The electronics and battery of a deep-diving vehicle stay dry in one cylindrical housing, and this is its wall; one a year. Two caps close it, with 576 mm between their flanges. Each cap has a spigot 212.6 mm across and 22 mm long, with a 4 mm radius at its root and two 3.53 mm O-rings, 9.5 and 16.5 mm in from the tube's end, made for a 213 mm bore. Six M5 screws on a 230 mm circle hold each cap. On the same circle, midway between screws, two M5 set screws in each cap press on the tube's end and bond it to the cap's zinc anode; the tube has none of its own. A tray on a foot 210.4 mm across slides through from one end. Outside, frame bars leave 240.6 mm, and foam floats want any room to spare between the ends. The sea presses on tube and caps with 200 bar, 250 bar in the proof test.

Collapse decides the wall, and yield the alloy. At 250 bar a tube of 233 mm outside and 212 mm inside has 290 MPa of hoop stress at its bore. 6061 yields at about 276 MPa, so I take 7075-T6. For this length the short-tube formula puts buckling near 360 bar. An oval tube fails earlier, so outside and bore are turned in one chucking, from thick seamless stock; it is then hard anodised, save for a bare spot 6 mm across under each set screw, because the coat insulates.

The ends need more metal than the middle. They stay at 240 mm, so that the M5 threads, 12 mm deep, have wall on both sides. Past the holes, from 18 mm in, the outside drops to 233 mm. That saves almost 4 kg and makes room for floats.

The bore is 213 mm for the first 24 mm, then 212 mm, so the tray slides on a sealing surface only as it enters. Each mouth is chamfered to clear the cap's root radius, and runs on in a 20 degree lead-in that closes the O-rings gently.

The part in FreeCAD (millimetres):

```python
"""Pressure tube."""

import math

import FreeCAD as App
import Part
from FreeCAD import Vector

UP = Vector(0, 0, 1)
DOWN = Vector(0, 0, -1)
PITCH = {3: 0.5, 4: 0.7, 5: 0.8, 6: 1, 8: 1.25, 10: 1.5}
DRILL_POINT = 118
LEAD_IN = 1.1


def polar(r, angle, z):
    return Vector(r * math.cos(math.radians(angle)), r * math.sin(math.radians(angle)), z)


def circle_of(count, r, z, first=0):
    return [polar(r, first + k * 360 / count, z) for k in range(count)]


def seal_mouth(bore, z):
    """The 20 degree lead-in of a bore that an O-ring enters, going up from z."""
    return [(bore / 2 + LEAD_IN, z), (bore / 2, z + round(LEAD_IN / math.tan(math.radians(20)), 1))]


HOUSING_X = (1560, 2180)
WAIST_RAMP = 10
HOUSING_D = 240
HOUSING_BORE = 212
SEAL_BORE = 213
CAP_SCREW_R = 115
CAP_FLANGE = 22
CAP_ROOT = 4
HOUSING_EDGE = 1
HOUSING_L = HOUSING_X[1] - HOUSING_X[0] - 2 * CAP_FLANGE
HOUSING_MOUTH = [(SEAL_BORE / 2 + CAP_ROOT, 0)] + seal_mouth(SEAL_BORE, CAP_ROOT - LEAD_IN) + [(SEAL_BORE / 2, 24), (HOUSING_BORE / 2, 26)]
HOUSING_WAIST = (233, 18, HOUSING_L - 18)  # bored and turned round within 0.1, it yields at 300 bar; the proof pressure is 250


def revolved(points):
    """The solid turned about Z from a closed half section of (r, z) points."""
    wire = Part.makePolygon([Vector(r, 0, z) for r, z in points + points[:1]])
    return Part.Face(wire).revolve(Vector(0, 0, 0), UP, 360)


def tapped(size, thread):
    """A drilled hole with its thread, going up from the origin."""
    pitch = PITCH[size]
    d = round(size - pitch + 0.03, 1)
    depth = thread + 3 * pitch
    point = d / 2 / math.tan(math.radians(DRILL_POINT / 2))
    return revolved([(0, 0), (size / 2, 0), (size / 2, thread), (d / 2, thread), (d / 2, depth), (0, depth + point)])


def waist(floor, start, end, out_to):
    """The outside of a wall that is thinned between its ends."""
    return [(out_to / 2, start), (floor / 2, start + WAIST_RAMP), (floor / 2, end - WAIST_RAMP), (out_to / 2, end)]


outside = [
    (HOUSING_D / 2 - HOUSING_EDGE, 0),
    (HOUSING_D / 2, HOUSING_EDGE),
    *waist(*HOUSING_WAIST, HOUSING_D),
    (HOUSING_D / 2, HOUSING_L - HOUSING_EDGE),
    (HOUSING_D / 2 - HOUSING_EDGE, HOUSING_L),
]
inside = HOUSING_MOUTH + [(r, HOUSING_L - z) for r, z in HOUSING_MOUTH[::-1]]
housing = revolved(outside + inside[::-1])

hole = tapped(5, 12)
holes = []
for z, turn in ((0, App.Rotation()), (HOUSING_L, App.Rotation(Vector(1, 0, 0), 180))):
    for at in circle_of(6, CAP_SCREW_R, z):
        holes.append(hole.transformed(App.Placement(at, turn).toMatrix()))

result = housing.cut(holes)
Part.show(result)
```
